In a coffee press, a disc above the filter mesh must back the mesh while coffee rises through it, and carry an elastic ring that seals the edge. The mesh is flat, with an upstanding hem of 89 mm inner diameter. The ring is a coil of 0.9 mm wire, 5.7 mm across, with 72 turns leaning 13 degrees. It rests on the mesh and threads through the disc's rim. The inner side of its wire moves between 40.15 and 39.25 mm radius, measured at the wire's centre, as the ring closes. An 18 mm foot clamps the disc's centre on an M4 rod. A push of 100 N may come on a clogged mesh. At least 1,200 mm² of holes is wanted. 20,000 a year.

The disc is 1 mm stainless 304, 86 mm across, pierced, dished and blanked in a progressive die, then tumbled.

Its middle lies flat on the mesh out to 34 mm radius. The rim is raised 2 mm, so the coils can pass beneath it while they rest on the mesh. The rim stops 1.5 mm short of the hem and leaves the sealing to the coils.

Each turn has its own slot, 72 in all. A slot reaches from 38.4 to 41.2 mm radius, which covers the wire's whole movement. It is 1.5 mm wide, enough for 0.9 mm wire at a 13-degree lean.

Eight 7.5 mm and fourteen 10 mm holes give 1,450 mm². They keep clear of the clamping foot and of the bend. The webs between the larger holes are only 2 mm wide, and the stress at 100 N is estimated at 190 MPa, close to yield, so this piece needs a load test.

The part in FreeCAD (millimetres):

```python
"""Spring plate. Its dished middle backs the mesh; the edge spring is wound through its rim."""

import FreeCAD as App
import Part
from FreeCAD import Vector

CENTRE_HOLE = 4.2
PLATE_T, PLATE_R, DISH_R, DISH_H = 1, 43, 34, 2
PLATE_HOLES = [(15.5, 8, 7.5), (27, 14, 10)]  # circle radius, count, diameter
COILS = 72
SLOT_R, SLOT_L, SLOT_W = 39.8, 2.8, 1.5  # the coils slide inward in these

ORIGIN, Z_AXIS = Vector(0, 0, 0), Vector(0, 0, 1)


def polar_array(shape, count):
    return [shape.rotated(ORIGIN, Z_AXIS, 360 * i / count) for i in range(count)]


underside = [(CENTRE_HOLE / 2, 0), (DISH_R, 0), (DISH_R + DISH_H, DISH_H), (PLATE_R, DISH_H)]
profile = underside + [(r, z + PLATE_T) for r, z in reversed(underside)]
outline = Part.makePolygon([Vector(r, 0, z) for r, z in profile + profile[:1]])
plate = Part.Face(outline).revolve(ORIGIN, Z_AXIS, 360)

for radius, count, d in PLATE_HOLES:
    hole = Part.makeCylinder(d / 2, DISH_H + PLATE_T, Vector(radius, 0, 0))
    plate = plate.cut(polar_array(hole, count))

x1 = SLOT_R - (SLOT_L - SLOT_W) / 2
x2 = SLOT_R + (SLOT_L - SLOT_W) / 2
y = SLOT_W / 2
slot_edges = [
    Part.LineSegment(Vector(x1, -y, 0), Vector(x2, -y, 0)),
    Part.Arc(Vector(x2, -y, 0), Vector(x2 + y, 0, 0), Vector(x2, y, 0)),
    Part.LineSegment(Vector(x2, y, 0), Vector(x1, y, 0)),
    Part.Arc(Vector(x1, y, 0), Vector(x1 - y, 0, 0), Vector(x1, -y, 0)),
]
slot_wire = Part.Wire([edge.toShape() for edge in slot_edges])
slot = Part.Face(slot_wire).extrude(Vector(0, 0, DISH_H + PLATE_T))
plate = plate.cut(polar_array(slot, COILS))

result = plate
Part.show(result)
```
